Hands and sleeves must be kept from the dishes in the rear half of a restaurant robot, while staff still see what is on board.
- Datum: floor under the turning axis, y rearward.
- It is carried by three steel tray carriers. Their side faces lie at x = ±215, with M4 threads at y = 65 and 120, at z = 375, 645 and 915.
- Trays reach y = 258 behind.
- Two pillars stand at the sides, leaning back by 9 degrees. Their middle is at y = -106 at z = 330, and their rounded rear edge 52 mm behind it. Their inner faces lie at x = ±216 and curve out to x = ±228 at that edge. No finger gap may remain there.
- Cover z = 370 to 1,080 at least.
- The robot turns in a 700 mm aisle: stay within 340 mm of the axis.
- A 10 kg load may slide against it at 1.2 m/s², which is 12 N. Rooms vary by 30 °C. One per robot, 3,000 a year.

One sheet bent to a U covers both sides and the back with no joints to clean. Smoked acrylic, 4 mm thick, still shows the dishes. It is laser-cut flat and bent hot over a form, which needs no mould.

The inner faces lie on the carriers at x = ±215, and the back at y = 260 clears the trays by 2 mm. The corners have an inside radius of 45 mm. That puts the outermost point √(170² + 215²) + 49 = 323 mm from the axis; a square corner would reach 343 mm and break the limit.

The front edges are cut at the pillars' 9 degrees and end 50 mm behind their middle, so they tuck in beside the rounded edge.

Twelve holes take the M4 screws. They are 5.5 mm wide because acrylic grows more than the pillars' aluminium cores, which space the carriers: over 540 mm and 30 °C the difference is about 0.8 mm, or 0.4 mm each way from the middle.

The model, in OpenSCAD:

```openscad
// Guard.

$fn = 192;

FAR = 700;  // cutters reach this far
CLEAR_M5 = 5.5;  // ISO 273 clearance holes
LEAN = 9;
MAST_Y = -106;
MAST_Z = 330;
PILLAR_DEPTH = 104;
TRAY_Z = 366;  // underside of the lowest
TRAY_PITCH = 270;
TRAYS = 3;
GUARD_T = 4;
GUARD_IN = 215;
GUARD_REAR = 260;
GUARD_R = 45;
GUARD_Z = [364, 1085];
GUARD_SCREWS = [65, 120];  // y
GUARD_SCREW_Z = 9;  // height over the tray's underside

behind = PILLAR_DEPTH / 2 - 2;

// The pillars' middle at a height above the floor.
function pillar_y(z) = MAST_Y + (z - MAST_Z) * tan(LEAN);

// Rounds the outer corners of a flat shape.
module rounded(r) {
    offset(r = r) offset(delta = -r) children();
}

// The guard's plan, grown by t from its inside faces.
module plan(t = 0) {
    rounded(GUARD_R + t)
        translate([-GUARD_IN - t, -FAR - t])
            square([2 * (GUARD_IN + t), FAR + GUARD_REAR + 2 * t]);
}

// The guard seen from the side: x is y, y is z.
module side_view() {
    rounded(5)
        polygon([
            [pillar_y(GUARD_Z[0]) + behind, GUARD_Z[0]],
            [FAR, GUARD_Z[0]],
            [FAR, GUARD_Z[1]],
            [pillar_y(GUARD_Z[1]) + behind, GUARD_Z[1]]
        ]);
}

module guard_holes() {
    for (k = [0 : TRAYS - 1], y = GUARD_SCREWS)
        translate([y, TRAY_Z + GUARD_SCREW_Z + k * TRAY_PITCH])
            circle(d = CLEAR_M5);
}

module guard() {
    intersection() {
        linear_extrude(2 * FAR)
            difference() {
                plan(GUARD_T);
                plan();
            }
        // its front edges follow the pillars
        rotate([90, 0, 90])
            linear_extrude(2 * FAR, center = true)
                difference() {
                    side_view();
                    guard_holes();
                }
    }
}

guard();
```
